A cable box hangs under a rig's deck with its open side down, and needs a cover that one person can take off from below, two a year. The box is folded from sheet, 190 x 370 mm outside. Each short wall has two M3 threads, 55 mm to either side of its middle and 6 mm from the open edge. The long wall has cable glands, which come no nearer than 23 mm to that edge. One short wall has a connector, whose locking lever comes to 16.5 mm from it. Live motor cables run inside, so the cover must have its own earth connection, an M4 stud. It carries nothing but its own weight.

A flat sheet would need a flange on the box to screw to. A shallow tray that slips over the walls can use the threads that are there. I fold it from 1.52 mm 5052-H32, laser cut with its holes, with 0.3 mm of play to the box all round.

The rim is 14 mm high: it overlaps the walls by 11 mm, enough for the screws, and stops 5.5 mm short of the connector's lever, and further from the glands. The four screw holes are 3.9 mm for M3, so that the scatter of two folded parts doesn't keep the screws out; the heads still cover them. A 4 mm hole in the floor takes a pressed-in earth stud. The lid weighs about 0.35 kg, which one hand can hold while the other drives the screws.

CAD program (build123d, mm):

```python
"""Box lid."""

from build123d import *

Y = Vector(0, 1, 0)
Z = Vector(0, 0, 1)


def pair(a, b=0):
    return [(-a, b), (a, b)]


def on_y(pattern, y):
    return [(x, y, z) for x, z in pattern]


def on_z(pattern, z):
    return [(x, y, z) for x, y in pattern]


PITCH = {3: 0.5, 4: 0.7, 5: 0.8, 6: 1, 8: 1.25, 10: 1.5, 12: 1.75, 20: 2.5}
LEAD_IN = 0.5
SHEET_T = 1.52
BOX = (190, 370, 130)
LID_H = 14
LID_PLAY = 0.3
LID_SCREW_X = 55
LID_EARTH_AT = (-45, 150)


def toward(point, into):
    """The place of a screw or tool at a point, with its -z along the given way."""
    return Location(Plane(origin=point, z_dir=-Vector(into)))


def lathe_body(outline):
    with BuildSketch(Plane.XZ) as half:
        Polygon(*outline, align=None)
    return Solid.revolve(half.sketch.face(), 360, Axis.Z)


def hole(points, into, d, depth, kind="drill", through=False, head=None):
    """Holes of one kind: drill, bore, ream, seat, tap, fine (tapped 1 mm) or port (tapped in a profile's own bore).
    head: the (diameter, depth) of a counterbore; with depth 0, of a countersink."""
    r, over = d / 2, 1 if through else 0
    if head and head[1]:
        outline = [(head[0] / 2, 0), (head[0] / 2, -head[1]), (r, -head[1])]
    elif head:
        outline = [(head[0] / 2, 0), (r, r - head[0] / 2)]
    elif kind in ("ream", "seat"):
        outline = [(r + LEAD_IN, 0), (r, -LEAD_IN)]
    else:
        outline = [(r, 0)]
    outline.append((r, -depth - over))
    if kind in ("tap", "ream") and not through:
        r, depth = ((d - PITCH[d]) / 2, depth + 2 * PITCH[d]) if kind == "tap" else (r - 0.08, depth + 1)
        outline += [(r, outline[-1][1]), (r, -depth)]
    point = 0 if through or kind in ("seat", "bore", "port") else 0.6 * r
    cutter = lathe_body([(0, 0), *outline, (0, -depth - over - point)])
    with Locations(*[toward(p, into) for p in points]):
        add(cutter, mode=Mode.SUBTRACT)


def folded_tray(size, t):
    """A floor with four walls folded up at an inside radius of t; the corners have a square relief."""
    x, y, height = size
    for angle, span, width in ((0, x, y), (90, y, x)):
        with BuildSketch(Plane.XZ.rotated((0, 0, angle))) as section:
            with Locations((0, height)):
                RectangleRounded(span, 2 * height, 2 * t)
                RectangleRounded(span - 2 * t, 2 * height - 2 * t, t, mode=Mode.SUBTRACT)
            with Locations((0, 2 * height)):
                Rectangle(2 * span, 2 * height, mode=Mode.SUBTRACT)
        extrude(section.sketch, width / 2 - 2 * t, both=True)


LID = (BOX[0] + 2 * (SHEET_T + LID_PLAY), BOX[1] + 2 * (SHEET_T + LID_PLAY), LID_H)

with BuildPart() as p:
    folded_tray(LID, SHEET_T)
    hole(on_z([LID_EARTH_AT], SHEET_T), -Z, 4, SHEET_T, through=True)
    for side in (-1, 1):
        hole(on_y(pair(LID_SCREW_X, LID_H - 5), side * LID[1] / 2), -side * Y, 3.9, SHEET_T, through=True)

result = p.part
```
